Background: a cleaning lance swings on a bracket outside a cabinet's rear panel, which is only 1.5 mm steel. A stiffener inside must take the bracket's load to the panel's folded corner posts.

Datum: the panel's inner face at mid-width, level with the middle of the bracket's screws.
- Four M6 screws come through at 36 and 182 mm to the right, 30 mm above and below.
- A 150 N sideways push on the nozzle makes the right pair pull outwards with 520 N and the left pair press inwards with 370 N.
- The posts' inner faces are 197 mm to each side and lean in 3.6° towards the top. The bend between panel and post has a 1.5 mm inner radius.
- Free room: 53 mm above, 65 mm below, 40 mm deep.
- The screws are tightened from outside, with the cabinet closed.
- 120 a year. Warm and damp inside.

With its ends held at the posts, the rail sees its greatest bending at the left screws, about 31 N m. A strip of the bare panel 100 mm wide has a section modulus of 37.5 mm³ and would need 820 MPa. A channel of 3 mm S235, 100 mm high with lips 30 mm deep, has about 1,450 mm³ and carries the same load at 21 MPa. It also fits the free room on every side.

It is laser-cut, folded, welded to the panel and its posts, and painted with them. The ends lean with the posts and stop 1.7 mm short of them, so that the web lies flat on the panel instead of riding up on the bend's inner radius.

Four 8.7 mm holes take pressed-in M6 nuts, because nobody can hold a loose nut once the cabinet is closed. At steep lance angles the push also twists the rail; that is to be tested.

CAD program (CadQuery, mm):

```python
"""Pivot rail, drawn in its place in the cabinet. The origin is on the floor under the middle of the front; x runs to the right as seen from the front, y to the rear and z up.
The brief's datum lies at (0, 620.2, 535.9), on a rear panel that leans forward by 3.6° towards the top."""

from math import cos, radians, sin, sqrt, tan
import cadquery as cq

BASE_W = 440
BASE_D = 640
DECK_Z = 245
LEAN = 3.6
SHEET_T, SEAL_T, PLATE_T, GAP = 1.5, 2, 3, 0.2
INSET = SHEET_T + SEAL_T
CLINCH = {3: (4.2, 6.3, 1.5), 4: (5.4, 7.9, 2), 5: (6.4, 8.7, 2), 6: (8.7, 11, 4)}  # hole, body, height
PIVOT_RAIL_H = 100
TIE_LIP = 30
PIVOT_MIDDLE = (109, 536)
PIVOT_HOLES = (146, 60)

# The rear panel's outer face at the height of the pivot: x to the left, y up the panel, z out of it
RISE = PIVOT_MIDDLE[1] - DECK_Z
REAR = cq.Plane(
    origin=(0, BASE_D - RISE * tan(radians(LEAN)), PIVOT_MIDDLE[1]),
    xDir=(-1, 0, 0),
    normal=(0, cos(radians(LEAN)), sin(radians(LEAN))),
)


def half_width(y, z):
    """Half the room between the leaning sides, at a point in the rear panel's frame."""
    a = radians(LEAN)
    height = RISE + y * cos(a) + z * sin(a)
    return BASE_W / 2 - (INSET + 2 * SHEET_T + GAP) / cos(a) - height * tan(a)


def rear_rail(h, t):
    """A channel across the back of the rear panel, welded to it and to its corners."""
    inner, outer = t, 2 * t
    face = -SHEET_T
    edge, bend_z, tip = h / 2 - outer, face - outer, face - TIE_LIP

    low, high = half_width(-edge, face), half_width(edge, face)
    body = (
        cq.Workplane("XY", origin=(0, 0, face))
        .polyline([(-low, -edge), (low, -edge), (high, edge), (-high, edge)])
        .close()
        .extrude(-t)
    )

    for side in (1, -1):
        y = side * h / 2
        root, end = half_width(y, bend_z), half_width(y, tip)
        lip = (
            cq.Workplane("XZ", origin=(0, y, 0))
            .polyline([(-root, bend_z), (root, bend_z), (end, tip), (-end, tip)])
            .close()
            .extrude(side * t)
        )
        # The bend is as long as the shorter of the two edges that it joins
        bend = (
            cq.Workplane("YZ")
            .moveTo(side * edge, face)
            .threePointArc((side * (edge + outer / sqrt(2)), bend_z + outer / sqrt(2)), (y, bend_z))
            .lineTo(side * (edge + inner), bend_z)
            .threePointArc((side * (edge + inner / sqrt(2)), bend_z + inner / sqrt(2)), (side * edge, face - t))
            .close()
            .extrude(min(root, half_width(side * edge, face)), both=True)
        )
        body = body.union(bend).union(lip)
    return body


rail = rear_rail(PIVOT_RAIL_H, PLATE_T)
screws = (
    cq.Workplane("XY")
    .center(-PIVOT_MIDDLE[0], 0)
    .rarray(*PIVOT_HOLES, 2, 2)
    .circle(CLINCH[6][0] / 2)
    .extrude(-15)
)
rail = rail.cut(screws)

result = cq.Workplane(obj=rail.val().moved(cq.Location(REAR)))
```
